A hollow piece joins a robot's forearm to the gear unit that rolls its wrist. The datum is its front face, against the gear unit; angles are from the locating pin, counter-clockwise as seen from the forearm.

- Gear unit: flange 224 mm, rear body 180 mm with an O-ring 6 mm behind the datum, twenty M8 screws on a 204 mm circle. With its attachments it reaches 43 mm in.
- Forearm face: 142 mm behind. It has a 130 mm register, twelve M10 threads on a 160 mm circle, the first at 15°, and an 8 mm locating pin 80 mm from the axis.
- A 45 mm shaft runs through the middle.
- Zeroing gauge at 197°, 28 mm behind the datum: flat seat 109 mm from the axis, M12 thread through the wall, two M6 threads 38 mm apart along the axis. Its plate is 54 × 36 mm.
- Loads: 4.7 kN·m bending at the forearm face, 2 kN·m torsion.
- Keep it light; it hangs far out. Coolant spray. 400 a year.

Everything but the gauge is round, so I turn the housing from thick 6061-T6 tube. Aluminium keeps weight off the arm.

The outside matches the 224 mm flange and the bore the 180 mm body. This 22 mm wall is set by the M8 threads on the 204 mm circle, but their holes reach only 26 mm in. Bending stress in it is only 4.7 × 10⁶ / 643,000 = 7 MPa, so carried on to the rear it would add 0.8 kg for nothing. The bore therefore opens to 200 mm from 60 to 110 mm behind the datum, clear of the gauge's threads, and the housing weighs 5.3 kg. The 12 mm wall left there sees 4.7 × 10⁶ / 402,000 = 12 MPa.

At the rear a 20 mm wall turns inward to a 110 mm hole for the shaft. The M10 screws go in from the front and their heads lie inside, 2 mm clear of the bore, so the outside stays smooth. At 25 kN each they grip 12 × 25 × 0.15 × 0.08 = 3.6 kN·m, above the 2 asked. Bending adds about 4 × 4.7 / (12 × 0.16) = 9.8 kN to the worst screw.

A short spigot centres the housing in the register. The gear unit's O-ring seals the front. This rear joint has no ring, and bare metal faces would let coolant creep in, so its face gets liquid flange sealant when it is fitted, in an unbroken bead outside the screws. Even if that lowers the friction to 0.1, the screws grip 12 × 25 × 0.1 × 0.08 = 2.4 kN·m. One flat, milled 3 mm deep, seats the gauge and leaves 19 mm for its M12 thread.

The model, in CadQuery:

```python
"""Housing of A4, the axis that rolls the wrist. z runs rearward from the wrist's centre, and the datum face lies at z = 374; the locating pin is toward +x."""

import math
import cadquery as cq

FOREARM = 1000
FIT = 0.04
LEAD = 1
PITCH = {6: 1, 8: 1.25}
CLEARANCE = {10: 11}
A4_BODY = 180
A4_FLANGE_TO = 55
A4_CASE_RING = (204, 20, 8)  # circle, count, thread
ARM_FRONT = -484
TUBE_R = 112
A4_FACE = 319
GAUGE_SCREW = 19
TRACK = 26
NOTCH_R = 83
CLOCKED_AT = 80  # the radius of the dowel that clocks the joint


def polar(r, angle):
    return r * math.cos(math.radians(angle)), r * math.sin(math.radians(angle))


def ring(circle, count, start=0):
    return [polar(circle / 2, start + 360 * k / count) for k in range(count)]


def spigot(d):
    """A spigot for a milled bore of this size: its play grows with the bore's tolerance."""
    return round(d - 0.07 - d / 2500, 2)


def tapped(plane, spots, thread, depth):
    """Cutters for blind tapped holes, sunk against the plane's normal."""
    r = (thread - PITCH[thread]) / 2
    deep = depth + 3 * PITCH[thread]
    cutter = (
        cq.Workplane("XZ")
        .polyline([(0, 1), (thread / 2, 1), (thread / 2, -depth), (r, -depth), (r, -deep), (0, -deep - 0.6 * r)])
        .close()
        .revolve(360, (0, 0, 0), (0, 1, 0))
        .val()
    )
    return cq.Workplane(plane).pushPoints(spots).eachpoint(lambda loc: cutter.moved(loc), useLocalCoordinates=True)


HOUSING_FRONT, HOUSING_REAR = A4_FACE + A4_FLANGE_TO, FOREARM + ARM_FRONT  # the rear face gets liquid flange sealant when it is fitted
RECESS_D, RECESS_FROM, RECESS_TO = 200, HOUSING_FRONT + 60, HOUSING_FRONT + 110  # lightens the wall behind the gauge's threads
A4_HOUSING = [
    (A4_BODY / 2 + LEAD, HOUSING_FRONT),
    (TUBE_R - 1, HOUSING_FRONT),
    (TUBE_R, HOUSING_FRONT + 1),
    (TUBE_R, HOUSING_REAR - 7),
    (TUBE_R - 1, HOUSING_REAR - 6),
    (TUBE_R - 1, HOUSING_REAR),
    (spigot(130) / 2, HOUSING_REAR),
    (spigot(130) / 2, HOUSING_REAR + 4),
    (64, HOUSING_REAR + 5),
    (55, HOUSING_REAR + 5),
    (55, HOUSING_REAR - 20),
    (A4_BODY / 2, HOUSING_REAR - 20),
    (A4_BODY / 2, HOUSING_FRONT + LEAD),
]
A4_GAUGE = cq.Plane(
    origin=(*polar(NOTCH_R + TRACK, 197), HOUSING_FRONT + 28),
    xDir=(0, 0, 1),
    normal=(*polar(1, 197), 0),
)
FRONT = cq.Plane(origin=(0, 0, HOUSING_FRONT), xDir=(1, 0, 0), normal=(0, 0, -1))

housing = cq.Workplane("XZ").polyline(A4_HOUSING).close().revolve(360, (0, 0, 0), (0, 1, 0))

recess = (
    cq.Workplane("XY", origin=(0, 0, RECESS_FROM))
    .circle(RECESS_D / 2)
    .extrude(RECESS_TO - RECESS_FROM)
    .edges("%CIRCLE")
    .fillet(3)
)
housing = housing.cut(recess)

# gauge flat
housing = housing.cut(cq.Workplane(A4_GAUGE).rect(58, 80).extrude(4))

# A4 reducer
circle, count, thread = A4_CASE_RING
housing = housing.cut(tapped(FRONT, ring(circle, count, 180 / count), thread, 20))

# arm
arm_holes = (
    cq.Workplane("XY", origin=(0, 0, HOUSING_REAR - 21))
    .pushPoints(ring(160, 12, 15))
    .circle(CLEARANCE[10] / 2)
    .extrude(22)
)
housing = housing.cut(arm_holes)

# The three tapped holes of a zeroing gauge; its pin goes on through the wall.
housing = housing.cut(cq.Workplane(A4_GAUGE).circle(12 / 2).extrude(-20))
housing = housing.cut(tapped(A4_GAUGE, ring(2 * GAUGE_SCREW, 2), 6, 9))

# clocking dowel
dowel = (
    cq.Workplane("XY", origin=(0, 0, HOUSING_REAR - 11))
    .center(CLOCKED_AT, 0)
    .circle((8 + FIT / 2) / 2)
    .extrude(12)
)
housing = housing.cut(dowel)

result = housing
```
